- Keeps the two hangers of a pressing head parallel and carries the head's small air and sensor units.
- Datum: centre of the bar; y runs from hanger to hanger, z up.
- Hangers: 66 mm wide, inner faces at y = ±280. Each has M5 clearance holes at x = ±24.5 and a 5 mm dowel hole at x = 0, all at z = 0.
- Press cylinders on the hangers' inner faces reach up to z = -9.
- Each hanger is pushed up with 377 N, 18.5 mm inside its middle plane.
- A bracket hangs below on M5 screws at x = -22, y = ±18. It carries about 1 kg, centred near x = -65.
- A junction box stands on top, tapped M4 at x = -5, y = ±32.
- Moves sideways 50 mm each cycle. Dry room.
- 40 a year.

The eccentric press force puts at most 377 x 0.0185 = 7 N m into each end. Strength is not the issue: a 66 x 16 mm bar sees 7,000 / (66 x 16² / 6) = 2.5 MPa. What counts is that both ends are square and 560 mm apart, so I mill it from 6061-T6 plate, which also keeps the moving head light.

The height of 16 mm leaves 5.5 mm of metal above and below the M5 threads in the ends, and clears the cylinders by 1 mm. The width matches the hangers. Each end has two threads and one dowel hole; the dowel sets the height and the screws hold. These end holes are drilled in a jig, since the bar is long.

The bracket's M5 threads go right through. The junction box is screwed on from below through counterbored holes, so the heads do not stick out.

CAD program (build123d, mm):

```python
"""Left crossbar."""

from itertools import product as combinations
from build123d import *

UP = (0, 0, 1)
DOWN = (0, 0, -1)
RIGHT = (1, 0, 0)
FRONT = (0, -1, 0)
REAR = (0, 1, 0)
BELOW = (Align.CENTER, Align.CENTER, Align.MAX)


def pm(size, middle=0):
    return (middle - size, middle + size)


def grid(*axes):
    """Every point that the given x, y and z values make."""
    return list(combinations(*[a if isinstance(a, (tuple, list)) else (a,) for a in axes]))


def level(spots, z):
    return [(p[0], p[1], z) for p in spots]


def at(point, way=UP, across=None):
    """The place at a point whose z axis points that way."""
    return Location(Plane(origin=point, z_dir=way, x_dir=across or (REAR if way[0] else RIGHT)))


THREAD = {4: (0.7, 3.3, 4.5, 8, 4.5), 5: (0.8, 4.2, 5.5, 10, 5.5), 6: (1, 5, 6.6, 11, 6.5), 8: (1.25, 6.8, 9, 15, 8.5), 10: (1.5, 8.5, 11, 18, 10.5)}
DOWEL_D, DOWEL_L = 5, 16  # ISO 2338, half in each piece
DOWEL_DEPTH = DOWEL_L / 2 + 1.5
LEFT_W = 66
HEAD_SPAN = 560  # between the hangers
CROSSBAR_T = 16
LEFT_CROSSBAR_SCREW = 24.5
OUTRIGGER_SCREWS = grid(-22, pm(18), 0)
JUNCTION_X, JUNCTION_SCREW = -5, 32


def drilled(way, spots, d, depth):
    """Holes into the face that looks that way."""
    with Locations(*[at(p, way) for p in spots]):
        Cylinder(d / 2, depth, align=BELOW, mode=Mode.SUBTRACT)


def tapped(way, spots, m, depth, fine=None):
    """Blind threads; the tap drill goes three pitches deeper."""
    pitch, core = fine or THREAD[m][:2]
    drilled(way, spots, m, depth)
    drilled(way, spots, core, depth + 3 * pitch)


def counterbored(way, spots, m, depth):
    drilled(way, spots, THREAD[m][2], depth)
    drilled(way, spots, *THREAD[m][3:])


def dowelled(way, spots):
    drilled(way, spots, DOWEL_D, DOWEL_DEPTH)


with BuildPart() as part:
    Box(LEFT_W, HEAD_SPAN, CROSSBAR_T)
    for way in (FRONT, REAR):
        tapped(way, grid(pm(LEFT_CROSSBAR_SCREW), way[1] * HEAD_SPAN / 2, 0), 5, 16)
        dowelled(way, grid(0, way[1] * HEAD_SPAN / 2, 0))
    drilled(DOWN, level(OUTRIGGER_SCREWS, -CROSSBAR_T / 2), 5, CROSSBAR_T)
    counterbored(DOWN, grid(JUNCTION_X, pm(JUNCTION_SCREW), -CROSSBAR_T / 2), 4, CROSSBAR_T)

result = part.part
```
